We need the piece that closes the right wing of a mapping drone from below. The wing is a hollow foam moulding with ribs 3.3 mm thick every 36 mm.

Datum: c aft from the root leading edge, s outboard from the root, z up. The opening has its corners at (c 7.5, s 0), (211, 0), (211, 504) and (58, 403) at z 0, plus 0.1 mm for glue on its front, rear and outer sides, which widen downward by 1 degree. At the root it is open. The closed wing must keep its aerofoil. Two carbon struts lie in grooves that are open downward: 8 mm at c 48 as far as s 270, and 5 mm at c 186 as far as s 394, both centred at z 2. They are bonded in and need support from below as well.

The wing lifts 20 N in a 4 g pull-out, and its underside slides over grass at landing. Every gram counts. Quantity: 1,500 a year.

The load is small: 20 N over about 0.08 m² is 250 Pa, on a skin that spans 33 mm between ribs. Handling and grass set the thickness, so I choose 3.1 mm of the same kind of moulded foam as the wing, at 150 g a litre. The skin then weighs about 37 g, and glue and stiffness match across the seam.

Its outer face follows the aerofoil, and its inner face is the same surface raised by 3.1 mm. The edges widen downward by 1 degree, like the sides of the opening, so the panel slips into its seat with 0.1 mm left for glue beside it, and leaves the mould freely.

Two beds rise from the inside, as wide as the struts and as long as their grooves. Each ends in a round groove 0.1 mm larger than its tube and cradles the bottom of it. With glue in that gap the strut is held from above and below, so up and down loads both reach foam.

The model, in FreeCAD:

```python
"""Right wing panel."""

import math

import FreeCAD as App
import Part
from FreeCAD import Vector

DRAFT = 1
BOND = 0.1
PANEL_WALL = 3.1
UNDERSIDE = [(211, 504, 4), (58, 403, 4)]
PANEL_FRONT, PANEL_ROOT = 7.5, 0.4
HINGE_C = 220
HINGE_Z = 8
EDGE = 3.6  # trailing edge
FOIL = [(0, 0, 0, 0, 0), (0.02, 5.5, 3.5, 3.8, 2.6), (0.08, 12.5, 6.5, 8, 4.6), (0.18, 19, 9, 11.5, 6), (0.33, 22.5, 10.5, 13.5, 7),
        (0.5, 21, 10, 13.5, 6.7), (0.75, 14.5, 7.5, 11.3, 5), (1, HINGE_Z, 4.5, HINGE_Z, 2.5)]
ROOT_TRAIL = 292
TIP_C = 80
TIP_S = 461
TIP_ANGLE = 34
TIP_ROW = ((-54, -27), (211, -27))  # leading and trailing edge in the frame of the tip
MAIN_STRUT, MAIN_C, MAIN_Z, MAIN_SPAN = (8, 6), 48, 2, (-68, 270)
REAR_STRUT, REAR_C, REAR_Z, REAR_SPAN = (5, 3.5), 186, 2, (-26, 394)


def slope(degrees):
    return math.tan(math.radians(degrees))


def fair(rows, column):
    """A fair curve through one column of rows that start with a round nose: a natural spline over the root of the first column."""
    u, v = [math.sqrt(r[0]) for r in rows], [r[column] for r in rows]
    bend, carry = [0.0] * len(u), [0.0] * len(u)
    for i in range(1, len(u) - 1):
        share = (u[i] - u[i - 1]) / (u[i + 1] - u[i - 1])
        pivot = share * bend[i - 1] + 2
        turn = (v[i + 1] - v[i]) / (u[i + 1] - u[i]) - (v[i] - v[i - 1]) / (u[i] - u[i - 1])
        bend[i], carry[i] = (share - 1) / pivot, (6 * turn / (u[i + 1] - u[i - 1]) - share * carry[i - 1]) / pivot
    for i in range(len(u) - 2, -1, -1):
        bend[i] = bend[i] * bend[i + 1] + carry[i]

    def at(x):
        t = math.sqrt(max(x, 0))
        i = next((k for k in range(1, len(u)) if u[k] > t), len(u) - 1)
        step = u[i] - u[i - 1]
        a = (u[i] - t) / step
        return a * v[i - 1] + (1 - a) * v[i] + ((a**3 - a) * bend[i - 1] + ((1 - a) ** 3 - 1 + a) * bend[i]) * step**2 / 6
    return at


def rounded(corners, z, grow=0.0):
    """A convex, counterclockwise outline at height z through corners (x, y) or (x, y, radius), moved outward by grow."""
    at = [Vector(c[0], c[1], z) for c in corners]
    ends = []
    for k, corner in enumerate(corners):
        a, b = (at[k] - at[k - 1]).normalize(), (at[(k + 1) % len(at)] - at[k]).normalize()
        half = a.getAngle(b) / 2
        out = (a + b).normalize().cross(Vector(0, 0, 1))
        point = at[k] + out * (grow / math.cos(half))
        r = corner[2] + grow if len(corner) > 2 else 0.0
        run = r * math.tan(half)
        ends.append((point - a * run, point - out * (r / math.cos(half) - r), point + b * run))
    edges = []
    for (start, middle, end), (onward, _, _) in zip(ends, ends[1:] + ends[:1]):
        if (end - start).Length > 1e-6:
            edges.append(Part.Arc(start, middle, end).toShape())
        edges.append(Part.LineSegment(end, onward).toShape())
    return Part.Wire(edges)


def prism(corners, z, reach):
    """From the outline at z down to the height reach, widening by DRAFT degrees."""
    return Part.makeLoft([rounded(corners, reach, (z - reach) * slope(DRAFT)), rounded(corners, z)], True, True)


def oblong(x0, x1, y0, y1):
    return [(x0, y0), (x1, y0), (x1, y1), (x0, y1)]


def lines(points):
    return [Part.LineSegment(p, q).toShape() for p, q in zip(points, points[1:])]


def curve(points):
    spline = Part.BSplineCurve()
    spline.interpolate(Points=points, Parameters=[float(k) for k in range(len(points))])
    return spline.toShape()


root_top, root_bottom, tip_top, tip_bottom = (fair(FOIL, k) for k in range(1, 5))


def wing_section(nose, tail, top, bottom, land=EDGE / 2):
    """An aerofoil from nose to tail: curved up to the hinge line, straight behind it."""
    run = (tail - nose) * ((HINGE_C - nose.x) / (tail.x - nose.x))
    shares = [(k / 12) ** 2 for k in range(1, 13)]
    over = [nose + run * f + Vector(0, 0, top(f)) for f in shares]
    under = [nose + run * f - Vector(0, 0, bottom(f)) for f in shares]
    return Part.Wire([curve([*over[::-1], nose, *under]), *lines([under[-1], tail - Vector(0, 0, land), tail + Vector(0, 0, land), over[-1]])])


def at_tip(x, y, z=0):
    frame = App.Placement(Vector(TIP_C, TIP_S, 0), App.Rotation(Vector(0, 0, 1), TIP_ANGLE))
    return frame.multVec(Vector(x, y, z))


# The straight part of the wing: its skins are cut with it
main_span = Part.makeLoft([
    wing_section(Vector(0, -1, 0), Vector(ROOT_TRAIL, -1, 0), root_top, root_bottom),
    wing_section(at_tip(*TIP_ROW[0]), at_tip(*TIP_ROW[1]), tip_top, tip_bottom),
], True, True)


def underside(root):
    return [(PANEL_FRONT, root, 0.5), (UNDERSIDE[0][0], root, 0.5), *UNDERSIDE]


STRUTS = [(MAIN_C, MAIN_Z, MAIN_STRUT[0], MAIN_SPAN[1]), (REAR_C, REAR_Z, REAR_STRUT[0], REAR_SPAN[1])]

panel = prism(underside(PANEL_ROOT), 0, -14)
panel = panel.cut(main_span.translated(Vector(0, 0, PANEL_WALL)))
for c, z, d, end in STRUTS:  # beds that close the grooves under the struts
    panel = panel.fuse(prism(oblong(c - d / 2, c + d / 2, PANEL_ROOT + 1, end), z - 0.42 * d, -13))
    panel = panel.cut(Part.makeCylinder((d + BOND) / 2, end + 0.4, Vector(c, 0, z), Vector(0, 1, 0)))
panel = panel.common(main_span).removeSplitter()

result = panel
Part.show(result)
```
